Design the lower cover of a hydraulic vane motor that turns a hanging log grapple. Heights are from the stator ring's underside.

The ring is 113 mm across and 40 mm high, and must be centred. Eight M8 cap screws on a 62.5 mm radius come from below; a 6 × 55 mm dowel at 46 mm radius, which stands out equally above and below, clocks the ring. The rotor must run 0.025 mm above the datum, on a 2 mm shim, ground to set that height, and a 60 × 13 mm thrust bearing. The bearing carries 7.5 kN of hanging load, and 22.6 kN more when the jaws open, as oil at 180 bar then presses the shaft down over its 40 mm upper seal. The 40 mm shaft passes down through a 44 × 12 mm bush, a rotary seal (groove 47.5 × 3.2 mm) and a 48 × 4 mm wiper. Shaft fittings sweep round below −49 mm.

Oil at 180 bar reaches the chamber at 225°, 40 mm out, and must pass on to the one at 45°. The dowel is at 90°. Seal the joint at 53 mm radius. Outdoor use, 300 a year.

Nearly every surface is round and shares one axis, so I turn the cover from continuously cast ductile iron bar, which is dense enough for 180 bar and needs no pattern.

A 2 mm rim round a 113 mm recess centres the ring. Below it, a 61 mm pocket 14.975 mm deep takes bearing and shim and puts the rotor at +0.025 mm if both have their nominal heights. A bearing's height alone can be out by more than that gap, so each motor's shim is ground to suit, from stock over 2 mm thick. The pocket's floor bears at most 30 kN, or 24 MPa under the bearing, which is little for this iron. Bush seat, seal groove and wiper groove follow on the same axis. The bore beside the seal is 40.2 mm, so only the bush guides the shaft. The cover ends at −43 mm, clear of the fittings.

Two milled kidneys, joined by a groove 3 mm deep, carry the oil from 225° to 45°. The groove runs round the side away from the dowel.

If the whole face inside the seal saw 180 bar, the screws would share 18 × π × 53² = 159 kN. With the 7.5 kN that hangs on the bearing, that makes 166 kN, or 21 kN each. Class 8.8 screws, tightened to about 18 kN, could let the joint open; class 10.9, tightened to about 26 kN, keeps it shut, so the screws must be class 10.9. The flange is 144 mm wide and 19 mm thick. Below it the body narrows from 108 to 80 mm, which leaves the sunk screw heads free.

The part in OpenSCAD (millimetres):

```openscad
// Bottom cover.

$fn = 180;
eps = 0.01;

M8_CLEAR = 9;
RING_D = 113;
RING_H = 40;
SPIGOT_H = 2;
FACE_GAP = 0.025;
TIE_SCREWS = 8;
TIE_R = 62.5;
TIE_HEAD_D = 14;
TIE_HEAD_H = 8;
FACE_SEAL_R = 53;
GALLERY_W = 3;
FACE_SEAL_DEPTH = 1.5;
GALLERY_DEPTH = 3;
// each port feeds two opposite ramps
KIDNEY_R = 40;
KIDNEY_AT = 135;
KIDNEY_HALF = 19.5;
TRANSFER_R = 47.5;
DOWEL_D = 6;
DOWEL_L = 55;
DOWEL_R = 46;
BOTTOM_D = 144;
FLANGE_H = 19;
CONE_D = [108, 80];
CONE_H = 24;
BEARING_H = 13;
POCKET_D = 61;
SHIM_T = 2;
// the wiper snaps into a groove, behind a ledge
WIPER_W = 4;
WIPER_H = 4;
WIPER_LEDGE = 1.5;
WIPER_LEDGE_L = 1.5;
SHAFT_D = 40;
LOWER_BUSH_OD = 44;
LOWER_BUSH_L = 12;
LAND_GAP = 0.1;  // beside the seal, shaft and cover don't touch
GLIDE_GROOVE = 3.2;
GLIDE_DEPTH = 3.75;
SHAFT_SEAL_Z = -32;

DOWEL_DEPTH = (DOWEL_L - RING_H) / 2 + 1;
BEARING_FLOOR = FACE_GAP - BEARING_H - SHIM_T;
BOTTOM_Z = -FLANGE_H - CONE_H;
LOWER_BUSH_Z = BEARING_FLOOR - 0.5 - LOWER_BUSH_L;  // the shoulder that the bush is pressed against
SHAFT_WIPER_Z = BOTTOM_Z + WIPER_LEDGE_L;
SHAFT_SEAL_ROOT = SHAFT_D + 2 * GLIDE_DEPTH;

function polar(r, angle) = [r * cos(angle), r * sin(angle)];

// A drilled hole up from the origin, with the drill's 140 degree point.
module drill(d, depth, flat = false) {
    rotate_extrude()
        polygon([[0, -eps], [d / 2, -eps], [d / 2, depth],
                 [0, depth + (flat ? 0 : d / 2 * tan(20))]]);
}

// A slot of width w along an arc, with round ends.
module slot_arc(r, from, to, w) {
    n = ceil((to - from) / 2);
    step = (to - from) / n;
    polygon(concat(
        [for (i = [0:n]) polar(r + w / 2, from + i * step)],
        [for (i = [n:-1:0]) polar(r - w / 2, from + i * step)]));
    for (angle = [from, to])
        rotate(angle) translate([r, 0]) circle(d = w);
}

// Kidneys over two opposite ramps and the groove that joins them, anticlockwise from the angle first.
module galleries(first) {
    slot_arc(TRANSFER_R, first, first + 180, GALLERY_W);
    for (angle = [first, first + 180]) {
        slot_arc(KIDNEY_R, angle - KIDNEY_HALF, angle + KIDNEY_HALF, GALLERY_W);
        rotate(angle)
            translate([KIDNEY_R, -GALLERY_W / 2])
                square([TRANSFER_R - KIDNEY_R, GALLERY_W]);
    }
}

// Seal groove, oil galleries and dowel hole in the face that closes the ring.
module working_face(dowel_d, first) {
    rotate_extrude()
        translate([FACE_SEAL_R - GALLERY_W / 2, -FACE_SEAL_DEPTH])
            square([GALLERY_W, FACE_SEAL_DEPTH + eps]);
    translate([0, 0, -GALLERY_DEPTH])
        linear_extrude(GALLERY_DEPTH + eps)
            galleries(first);
    translate([0, DOWEL_R, 0])
        rotate([180, 0, 0])
            drill(dowel_d, DOWEL_DEPTH);
}

module bottom_cover_turned() {
    r = RING_D / 2;
    rim = BOTTOM_D / 2;
    pocket = POCKET_D / 2;
    seat = LOWER_BUSH_OD / 2;
    land = SHAFT_D / 2 + LAND_GAP;
    ledge = SHAFT_D / 2 + WIPER_W - WIPER_LEDGE;
    seal_root = SHAFT_SEAL_ROOT / 2;
    wiper_root = SHAFT_D / 2 + WIPER_W;
    rotate_extrude()
        polygon([
            [ledge, BOTTOM_Z], [CONE_D[1] / 2, BOTTOM_Z], [CONE_D[0] / 2, -FLANGE_H],
            [rim - 1, -FLANGE_H], [rim, 1 - FLANGE_H],
            [rim, SPIGOT_H - 1], [rim - 1, SPIGOT_H],
            [r + 0.5, SPIGOT_H], [r, SPIGOT_H - 0.5], [r, 0],
            [pocket, 0], [pocket, BEARING_FLOOR],
            [seat + 0.5, BEARING_FLOOR], [seat, BEARING_FLOOR - 0.5],
            [seat, LOWER_BUSH_Z], [land, LOWER_BUSH_Z],
            // shaft seal groove
            [land, SHAFT_SEAL_Z + GLIDE_GROOVE / 2], [seal_root, SHAFT_SEAL_Z + GLIDE_GROOVE / 2],
            [seal_root, SHAFT_SEAL_Z - GLIDE_GROOVE / 2], [land, SHAFT_SEAL_Z - GLIDE_GROOVE / 2],
            // wiper groove
            [land, SHAFT_WIPER_Z + WIPER_H], [wiper_root, SHAFT_WIPER_Z + WIPER_H],
            [wiper_root, SHAFT_WIPER_Z], [ledge, SHAFT_WIPER_Z]
        ]);
}

difference() {
    bottom_cover_turned();
    working_face(DOWEL_D, 360 - KIDNEY_AT);
    for (k = [0:TIE_SCREWS - 1])
        rotate((k + 0.5) * 360 / TIE_SCREWS)
            translate([TIE_R, 0, -FLANGE_H]) {
                drill(M8_CLEAR, FLANGE_H + SPIGOT_H + eps);
                drill(TIE_HEAD_D, TIE_HEAD_H, flat = true);
            }
}
```
